Holds the front half of a robot's chest cover to its steel mast.

- Datum: the mast's axis, y to the rear. The cover ends at y = 0, where a rear half meets it.
- Cover: formed ABS. At this height its inside is about 133 mm from the axis at each side and 102 mm in front. It goes on from the front.
- Mast: 130 mm wide and 96 mm deep over its four tubes.
- Seats: two flat steel lugs on the mast, out to x ±82 and y ±30, each with an M4 thread at x ±75, y 20. The screws are driven from above, each over a 9 mm spring washer, while the rear half is off.
- The formed cover varies, so its place must be adjustable by half a millimetre each way.
- Load: about 1 kg of cover, and shoves of some 50 N.

Bonding to the cover calls for the same plastic, ABS. I rout it from 8 mm sheet, thick enough to give a firm glue edge against a thin formed wall. A laser would melt the edge and drive poisonous fumes out of the ABS. A 6 mm cutter suits the 4 mm corners of the cut-out, and the 3 mm radii that it leaves beside the tails are harmless.

At its underside the outer edge follows the inside of the cover with 0.2 mm for glue. The edge is cut square but the cover widens upward, so at the sides the gap grows to about 1.3 mm at the top. That calls for a gap-filling adhesive, such as a methacrylate, not a thin solvent cement. The middle is cut out 134 mm wide, 2 mm clear of the mast at each side, and open to the rear, so cover and rib slide on together from the front. The remaining bar across the chest is about 32 mm deep.

The screws lie 20 mm behind the cover's edge, where the driver has a clear way down. Two tails, 14 mm wide with round ends, reach back to them and rest on the lugs.

Their holes are 5.5 mm for M4 screws. That gives 0.75 mm each way, enough to line the cover up before tightening.

The model, in build123d:

```python
"""Chest rib."""

import math
from bisect import bisect
from functools import cache
from itertools import accumulate, pairwise
from build123d import *

LEFT, RIGHT = SIDES = (-1, 1)
FRONT, BACK = HALVES = (-1, 1)
TORSO_ROWS = (
    (900, 107, 81, 76, 74, 76, 76),
    (925, 107, 81, 77, 74, 76, 77),
    (975, 110, 90, 84, 74, 76, 81),
    (1025, 122, 99, 84.5, 72, 74, 82),
    (1070, 134, 104, 84.5, 70, 72, 82),
    (1115, 139, 102, 85, 70, 70, 82),
    (1160, 139, 84, 81.5, 72, 72, 80),
    (1192, 135, 64, 72, 72, 72, 76),
    (1213, 115, 52, 60, 68, 68, 70),
    (1224, 82, 47, 51, 62, 62, 62),
    (1231, 56, 44, 46, 56, 56, 56),
    (1243, 44, 43, 43, 55, 55, 55),
    (1265, 43, 43, 43, 55, 55, 55),
    (1295, 43, 43, 43, 55, 55, 55))
DRAFT = 3  # each half leans in from the parting to leave its forming tool
RUN_ON = 12  # the skin runs on past the parting, where the sheet is trimmed
BOND = 0.2
WALL = 2.5
RIB = 8
CLEAR = {3: 3.4, 4: 4.5, 5: 5.5, 6: 6.6, 8: 9}  # clearance holes
TUBE = 20
UPRIGHTS = (110, 76)
CHEST_Z = 1080
RIB_TAIL = 14
CHEST_SCREW = (75, 20)
MAST_FACE = (UPRIGHTS[1] + TUBE) / 2
FAR = 400  # clear of any piece


def flowing(rows, step):
    """Rows at even steps on a smooth curve through the given ones."""
    spans = [math.dist(a[:6], b[:6]) for a, b in pairwise(rows)]
    rates = [[(q - p) / h for p, q in zip(a, b)] for (a, b), h in zip(pairwise(rows), spans)]
    slopes = [*rates, rates[-1]]
    for _ in range(20):
        for i, (g, h) in enumerate(pairwise(spans), 1):
            slopes[i] = [(3 * (h * p + g * q) - h * a - g * b) / (2 * (g + h)) for p, q, a, b in zip(rates[i - 1], rates[i], slopes[i - 1], slopes[i + 1])]
    run, out = [0, *accumulate(spans)], []
    count = round(run[-1] / step)
    for s in (run[-1] * i / count for i in range(count + 1)):
        k = min(bisect(run, s), len(spans)) - 1
        h, t = spans[k], (s - run[k]) / spans[k]
        out.append(tuple((1 + 2 * t) * (1 - t) ** 2 * a + t * (1 - t) ** 2 * h * p + t * t * (3 - 2 * t) * b + t * t * (t - 1) * h * q for a, b, p, q in zip(rows[k], rows[k + 1], slopes[k], slopes[k + 1])))
    return tuple(out)


def upright(rows, step):
    return flowing([(-half, z, half, z, front, back, flank, crest, rear, rear) for z, half, front, back, flank, crest, rear in rows], step)


TORSO = upright(TORSO_ROWS, 14)


def quarter(row, half):
    """A quarter of a row's section from the parting to the crest, as across + i depth."""
    depth, flank, crest = (row[4], row[6] / 100, row[7] / 100) if half == FRONT else (row[5], row[8] / 100, row[9] / 100)
    wide, lean = math.dist(row[:2], row[2:4]) / 2, math.tan(math.radians(DRAFT))
    a, b, c, d = complex(wide, 0), complex(wide - lean * flank * depth, flank * depth), complex(crest * wide, depth), complex(0, depth)
    return [(1 - t) ** 3 * a + 3 * t * (1 - t) ** 2 * b + 3 * t * t * (1 - t) * c + t**3 * d for t in (i / 300 for i in range(301))]


def half_section(row, half, run_on, count=14):
    """Points at even steps from one side over the crest to the other."""
    fine = quarter(row, half)
    if run_on:
        fine.insert(0, fine[0] + run_on * complex(math.tan(math.radians(DRAFT)), -1))
    run = [0, *accumulate(abs(q - p) for p, q in pairwise(fine))]
    spots = [(min(bisect(run, s), len(run) - 1) - 1, s) for s in (run[-1] * k / count for k in range(count + 1))]
    points = [fine[i] + (fine[i + 1] - fine[i]) * (s - run[i]) / (run[i + 1] - run[i]) for i, s in spots]
    a, b = Vector(row[0], 0, row[1]), Vector(row[2], 0, row[3])
    return [(a + b) / 2 + (b - a).normalized() * p.real + Vector(0, half * p.imag, 0) for p in [-p.conjugate() for p in points[:-1]] + points[::-1]]


@cache
def skin(rows, half, out=0):
    """The solid inside the skin, grown by out: its front or back half, or all of it for half = 0."""
    if half:
        grid = [half_section(row, half, RUN_ON) for row in rows]
    else:
        grid = [half_section(row, FRONT, 0)[:-1] + half_section(row, BACK, 0)[:0:-1] for row in rows]
    wires, count = [], len(grid[0])
    outward = math.copysign(1, (grid[0][14] - grid[0][0]).cross(grid[1][0] - grid[0][0]).dot(grid[0][0] - grid[0][28]))
    for i, (row, line) in enumerate(zip(rows, grid)):
        points = []
        for j, point in enumerate(line):
            across = line[min(j + 1, count - 1)] - line[max(j - 1, 0)] if half else line[(j + 1) % count] - line[j - 1]
            normal = across.cross(grid[min(i + 1, len(rows) - 1)][j] - grid[max(i - 1, 0)][j]).normalized()
            points.append(point + normal * outward * out)
        if i in (0, len(rows) - 1):  # the end sections stay flat
            square = Vector(row[1] - row[3], 0, row[2] - row[0]).normalized()
            level = sum(p.dot(square) for p in points) / count
            points = [p + square * (level - p.dot(square)) for p in points]
        curve = Edge.make_spline(points, periodic=not half, parameters=list(range(count + (not half))))
        wires.append(Wire([curve, Edge.make_line(points[-1], points[0])] if half else [curve]))
    return Solid.make_loft(wires)


def section_of(rows, half, out, plane):
    """The skin's section on a plane, in the plane's own coordinates."""
    cut = skin(rows, half, out) & Face.make_rect(8 * FAR, 8 * FAR, plane)
    face = plane.to_local_coords(cut.faces()[0])
    return face if face.normal_at().Z > 0 else -face


def pair(x, y):
    return [(side * x, y) for side in SIDES]


CHEST_HOLES = pair(*CHEST_SCREW)


def half_plane(half):
    return Face.make_rect(2 * FAR, FAR, Plane((0, half * (FAR / 2 + BOND), 0)))


z = CHEST_Z
room = MAST_FACE + 22
screws = CHEST_HOLES

with BuildPart() as rib:
    with BuildSketch():
        add(section_of(TORSO, FRONT, -WALL - BOND, Plane.XY.offset(z)))
        add(half_plane(FRONT), mode=Mode.INTERSECT)
        for x, y in screws:
            SlotCenterPoint((x, y / 4), (x, y), RIB_TAIL)
        RectangleRounded(UPRIGHTS[0] + TUBE + 4, 2 * room, 4, mode=Mode.SUBTRACT)
        with Locations(*screws):
            Circle(CLEAR[5] / 2, mode=Mode.SUBTRACT)  # wide of its M4 screw, to set the shell
    extrude(amount=RIB)

result = rib.part
```
